A solar toy boat of about 37 g is pushed by an airscrew behind its stern. Please design the airscrew.

It goes on a 3.3 mm spigot, 5 mm long, that points aft. The spigot is full size for its first 1.6 mm and 3.1 mm beyond. Its shoulder is 3.2 mm behind the stern. The hull's rim is 27.4 mm below the shaft, and the water about 39 mm below. Nothing limits the part further aft.

The shaft gives 0.19 mN·m stalled and runs free at about 3,000 rpm. Seen from behind the boat, it turns anticlockwise. A child fits and removes the part by hand, with well under 40 N. Splashes of fresh water and full sun are normal. We make 300,000 boats' worth a year.

Moving a boat with so little torque calls for a slow, broad blade. I use two flat paddles 12 mm wide, pitched at 25°, with a radius of 29.5 mm. The tips stay about 9 mm above the water.

That radius is more than the 27.4 mm down to the rim, so the paddles must pass behind the stern. Their middle is 3.2 mm beyond the shoulder. With the pitch, the leading edge comes 3.3 mm forward of that, which leaves about 3 mm to the hull.

The hub is 5.5 mm across and 7 mm long. Its 3.2 mm bore has two slits along 5 mm, so it springs on the spigot. I estimate 14 N to pull it off, to be tested.

It is moulded in ABS, which water does not harm. Full sun makes plain ABS brittle, so it must be a UV-stabilised grade. Paddles about 1 mm thick with constant pitch need only a simple parting along each blade. A hub that widened all the way to its mouth would catch in the mould under each paddle by about 0.03 mm a side, so this one narrows by 0.7° both ways from the paddles' middle. Where the paddles slope away from that level, less than 0.005 mm of catch is left, and the plastic gives by that much. The corners are rounded for fingers.

CAD program (FreeCAD, mm):

```python
"""Paddle propeller."""

import math
import FreeCAD as App
import Part
from FreeCAD import Vector

SPLIT_TIGHT, SPLIT = 0.1, 0.7  # push fits are slit, and spring open by this much on the diameter; the slit's width
DRAFT = 0.7
LEAD_IN = 0.3
BAR = 3.3
SPIGOT_L = 5
PROP_T = 1.0
PADDLE_R, PADDLE_W, PADDLE_PITCH, PADDLE_HUB_D, PADDLE_HUB_L, PADDLE_Z = 29.5, 12, 25, 5.5, 7, 3.2


def outline(*corners):
    """A flat face, by its corners."""
    points = [Vector(*c) for c in corners]
    return Part.Face(Part.makePolygon(points + points[:1]))


def socket(diameter, depth, lead=LEAD_IN):
    """A round socket with its lead-in, up from its mouth at z = 0."""
    r = diameter / 2
    profile = outline((0, 0, 0), (r + LEAD_IN * 0.7, 0, 0), (r, 0, lead), (r, 0, depth), (0, 0, depth))
    return profile.revolve(Vector(0, 0, 0), Vector(0, 0, 1), 360)


def split_socket(pin, depth, split, reach):
    """A push-fit socket that springs round its pin: its boss is slit both ways along y, as deep as split and out to the radius reach."""
    bore = socket(pin - SPLIT_TIGHT, depth)
    low = SPLIT / 2
    high = low - split * math.tan(math.radians(DRAFT))
    slit = outline((-low, -reach, 0), (low, -reach, 0), (high, -reach, split), (-high, -reach, split))
    return bore.fuse(slit.extrude(Vector(0, 2 * reach, 0)))


def vane(x0, x1, pitch, z, above, below, reach):
    """A pitched sheet along x through the height z; its faces lie above and below its middle."""
    rise = -reach * math.tan(math.radians(pitch))
    section = outline(
        (x0, -reach, z - below - rise),
        (x0, reach, z - below + rise),
        (x0, reach, z + above + rise),
        (x0, -reach, z + above - rise),
    )
    return section.extrude(Vector(x1 - x0, 0, 0))


half = PADDLE_W / 2
plan = outline(
    (1.6, -1.4, -12),
    (5.5, -half, -12),
    (PADDLE_R, -half, -12),
    (PADDLE_R - 1.2, half, -12),
    (4.2, half, -12),
    (1.6, 1.4, -12),
)
paddle = plan.extrude(Vector(0, 0, 24))
corners = [e for e in paddle.Edges if e.BoundBox.ZLength > 23 and e.CenterOfMass.x > 3]
paddle = paddle.makeFillet(1.5, corners)
paddle = paddle.common(vane(1, PADDLE_R + 1, PADDLE_PITCH, PADDLE_Z, PROP_T / 2 + 0.05, PROP_T / 2 + 0.05, 8))

# the hub narrows both ways from the paddles' middle, where the mould parts
hub_r = PADDLE_HUB_D / 2
slope = math.tan(math.radians(DRAFT))
upper = PADDLE_HUB_L - PADDLE_Z
hub = Part.makeCone(hub_r - PADDLE_Z * slope, hub_r, PADDLE_Z)
hub = hub.fuse(Part.makeCone(hub_r, hub_r - upper * slope, upper, Vector(0, 0, PADDLE_Z))).removeSplitter()
rim = [e for e in hub.Edges if e.BoundBox.ZMin > PADDLE_HUB_L - 0.01]
hub = hub.makeFillet(1.2, rim)

propeller = hub.multiFuse([paddle, paddle.rotated(Vector(0, 0, 0), Vector(0, 0, 1), 180)]).removeSplitter()
propeller = propeller.cut(split_socket(BAR, SPIGOT_L + 0.6, SPIGOT_L, PADDLE_HUB_D / 2 + 0.3))

result = propeller.removeSplitter()
Part.show(result)
```
